Wiper motors hum, and a metal path would carry the noise into the van's body. This part isolates one of the module's two bolted mounting points.

- It sits in a metal eye: a 27 mm hole through a 3.5 mm web, with a round recess 37.4 mm across on each side.
- A steel sleeve of 18 mm outside diameter passes through it, with a 28 mm flange on one side.
- Bolting up shortens the part by 1.2 mm, and the sleeve then stops the bolt.
- It must stay in the eye by itself before the sleeve goes in, and be fitted by hand.
- Side load: 50 N m at a frozen wiper, held by two mounts 986 mm apart, so about 50 N.
- -30 to +80 °C, rain, salt and ozone.
- 50,000 a year.

Ozone, water and cold point to EPDM, compression moulded as a plain ring with a groove round the outside.

The groove is 3.5 mm wide to match the web and 27.8 mm across its bottom, so the 27 mm hole squeezes it. The bore is 17.2 mm, for a grip of 0.8 mm on the sleeve. Between sleeve and eye the rubber is then 4.5 mm thick, down from 5.3 mm free. The 50 N side load is only 50 / (27 × 3.5) = 0.5 MPa on it.

The lips are 37 mm across and 4 mm thick. They overlap the web by 5 mm all round, which holds the ring in the eye, yet they still fold through by hand. Overall height is 11.5 mm. Bolting up takes 1.2 mm from the two lips, about 15% of their thickness. Their outer edges have a 1.8 mm radius.

CAD program (CadQuery, mm):

```python
"""Left grommet."""

import cadquery as cq

RUBBER_GRIP = 0.8
EYE_WEB = 3.5
GROMMET_LIP = 4
GROMMET_GROOVE = 5
SLEEVE_WALL = 1.5
GROMMET_D = 37
SLEEVE_BORE = 15


def grommet_seat(grommet_d):
    return grommet_d - 2 * GROMMET_GROOVE


def make_grommet(outside, seat, bore, groove, lip):
    inner = cq.selectors.RadiusNthSelector(0)
    outer = cq.selectors.RadiusNthSelector(-1)
    upper = (
        cq.Workplane("XY", origin=(0, 0, groove / 2))
        .circle(outside / 2)
        .circle(bore / 2)
        .extrude(lip)
        .faces(">Z").edges(inner).fillet(0.5)
        .faces(">Z").edges(outer).fillet(1.8)
        .faces("<Z").edges(outer).fillet(0.8)
    )
    web = cq.Workplane("XY").circle(seat / 2).circle(bore / 2).extrude(groove / 2, both=True)
    return web.union(upper).union(upper.mirror("XY"))


result = make_grommet(
    GROMMET_D,
    grommet_seat(GROMMET_D) + RUBBER_GRIP,
    SLEEVE_BORE + 2 * SLEEVE_WALL - RUBBER_GRIP,
    EYE_WEB,
    GROMMET_LIP,
)
```
